When the hull of a robotic fish is pushed shut, its trapped air must escape, and afterwards a vacuum is drawn through the same opening to test the seals; this part is that opening, 500 a year. It stands in a wet recess whose rim is about 22 mm above the deck beside it and falls to about 17 mm at the far end, and it screws into an M5 hole, 11 mm deep in plastic, below a 1.2 mm deck plate with an 8.8 mm hole that holds a 5 × 1.5 mm O-ring. The recess's end wall is 7 mm from its axis and an 18 mm valve stands 20 mm away; an M3 × 6 screw on a 0.5 mm washer closes it.

The mouth has to stay above any water lying in the recess, so the pipe stands 21 mm tall, nearly level with the rim beside it. With the fish level, a full recess spills over its far end, 4 mm below the mouth. That end is about 100 mm away, so little more than 2° nose down brings the water over the mouth, and the need is missed. VENT_H must grow to 23 mm: the mouth then stands above the rim on both sides of it, and a full recess spills before it reaches the mouth, whichever way the fish leans. Until then, the recess is tipped dry before the screw comes out. It is round, threaded at both ends and needed in hundreds, which suits turning; anodised 6061 aluminium keeps it light and stands the pool.

An 11 mm foot covers the 8.8 mm gland and stops on the deck plate, so the O-ring gets its set squeeze. The 12 mm stem passes the plate and puts 10.8 mm into the plastic, about two diameters, without reaching the hole's end.

A 2.5 mm bore lets the air out and is also the core of the M3 thread at the top. That thread is 6.5 mm deep for 5.5 mm of screw.

There is no room to swing a spanner at the foot. The 7 mm hexagon is milled on the top 5 mm, where a socket reaches it from above.

The model, in build123d:

```python
"""Vent pipe. Its mouth stands above the water. The screw in it comes out to let the air go as the hull is closed, and for the vacuum test."""

from build123d import *

M3 = 3
M3_PITCH = 0.5
VENT_M = 5
VENT_D = 8
VENT_H = 21
VENT_L = 12
VENT_TIP = 0.6
VENT_FOOT_D = 11
VENT_FLATS = 7
VENT_FLATS_L = 5
VENT_THREAD = 6.5
FLANGE_T = 1.5


def outline(points, plane=Plane.XY):
    with BuildSketch(plane) as sketch:
        with BuildLine():
            Polyline(*points, close=True)
        make_face()
    return sketch.sketch


bore = (M3 - M3_PITCH) / 2
section = [(bore, -VENT_L), (VENT_M / 2 - VENT_TIP, -VENT_L), (VENT_M / 2, VENT_TIP - VENT_L), (VENT_M / 2, 0), (VENT_FOOT_D / 2, 0), (VENT_FOOT_D / 2, FLANGE_T),
           (VENT_D / 2, FLANGE_T), (VENT_D / 2, VENT_H), (bore, VENT_H)]
with BuildPart() as pipe:
    revolve(outline(section, Plane.XZ), Axis.Z)
    with BuildSketch(Plane.XY.offset(VENT_H)):
        Circle(VENT_D)
        RegularPolygon(VENT_FLATS / 2, 6, major_radius=False, mode=Mode.SUBTRACT)
    extrude(amount=-VENT_FLATS_L, mode=Mode.SUBTRACT)
    with Locations((0, 0, VENT_H)):
        Hole(M3 / 2, VENT_THREAD)

result = pipe.part
```
